- Joins a drone's wing to a longeron of its body. One stands on each side of each longeron.
- Datum: the front bolt in the longeron; y aft, z up.
- The longeron is a 20 mm square tube, level, with its centre line through the datum. A second M4 bolt is at y 98.
- Wing lugs, 20 mm wide like the longeron, are held by M6 bolts at (7.4, 71.8) and (122.7, 38.8).
- The wing's underside is 82 mm above the datum and falls aft at 16°. Nothing may touch its thin skin.
- Load: full thrust of 600 N. If only the front or only the rear wing bolts carry it, each plate takes 150 N at one bolt.
- Outdoors; 400 a year.

Lug and longeron have the same width, so a flat plate on each side reaches both with no bend. I laser-cut it from 1.5 mm 7075 and anodise it.

At the M6 bolt, 150 N on 6 × 1.5 mm is 17 MPa of bearing pressure, so a thin plate is enough. The holes are 6.6 mm for the wing bolts and 4.5 mm for the longeron bolts.

The top edge follows the wing's 16° and stays 0.5 mm below the skin. The lower edge ends 8 mm under the longeron's centre line, inside the tube's height, so it does not stand in the way beneath.

Between the four bolts the plate would carry little, so I cut a window there. It leaves a frame at least 13 mm wide along the top and about 22 mm at the front leg, where 150 N is under 5 MPa in direct pull. All corners have a 5 mm radius.

The model, in CadQuery:

```python
"""Cradle plate. x runs aft and y up: the brief's y and z. The brief's datum, the front longeron bolt, is at (108, 120)."""

import math
import cadquery as cq

CLEAR = {3: 3.4, 4: 4.5, 5: 5.5, 6: 6.6}
BOND = 0.15  # glue line
WASHER_T = 1
INCIDENCE = 16
WING = cq.Location((0, -104, 561), (-INCIDENCE, 0, 0))
SKIN = 0.3
LUG_YS = (126, 246)
LUG_DROP = WASHER_T - SKIN - BOND
PLATE_T = 1.5
ROOT_LUG_H = 15
ROOT_LUG_PITCH = 12
CRADLE_BOLT_YS = (108, 206)
BODY = cq.Vector(0, -112, 330)
LONGERON_Z = 120


def on_wing(x, y, z):
    return cq.Vector((WING * cq.Location((x, y, z))).toTuple()[0])


def under_wing(y, drop=0):
    """Height of the wing's underside, less a drop, over the point y of the floor."""
    origin = on_wing(0, 0, 0)
    return origin.z - (y - origin.y) * math.tan(math.radians(INCIDENCE)) - drop


ROOT_PIVOTS = [(y - ROOT_LUG_PITCH, -LUG_DROP - ROOT_LUG_H / 2) for y in LUG_YS]

tops = [(p.y, p.z) for p in (on_wing(0, *pivot) - BODY for pivot in ROOT_PIVOTS)]
edge = lambda y: under_wing(y + BODY.y, BODY.z + 0.5)
front, rear, foot = tops[0][0] - 14, tops[1][0] + 16, LONGERON_Z - 8

outline = [
    (CRADLE_BOLT_YS[0] - 12, foot),
    (rear - 16, foot),
    (rear, edge(rear) - 18),
    (rear, edge(rear)),
    (front, edge(front)),
]
window = [
    (front + 18, foot + 20),
    (rear - 34, foot + 20),
    (rear - 34, edge(rear - 34) - 14),
    (front + 24, edge(front + 24) - 18),
]

plate = (
    cq.Workplane("XY")
    .polyline(outline).close()
    .polyline(window).close()
    .extrude(PLATE_T)
    .edges("|Z").fillet(5)
    .faces(">Z").workplane(origin=(0, 0, 0))
    .pushPoints(tops).hole(CLEAR[6])
    .pushPoints([(y, LONGERON_Z) for y in CRADLE_BOLT_YS]).hole(CLEAR[4])
)

result = plate
```
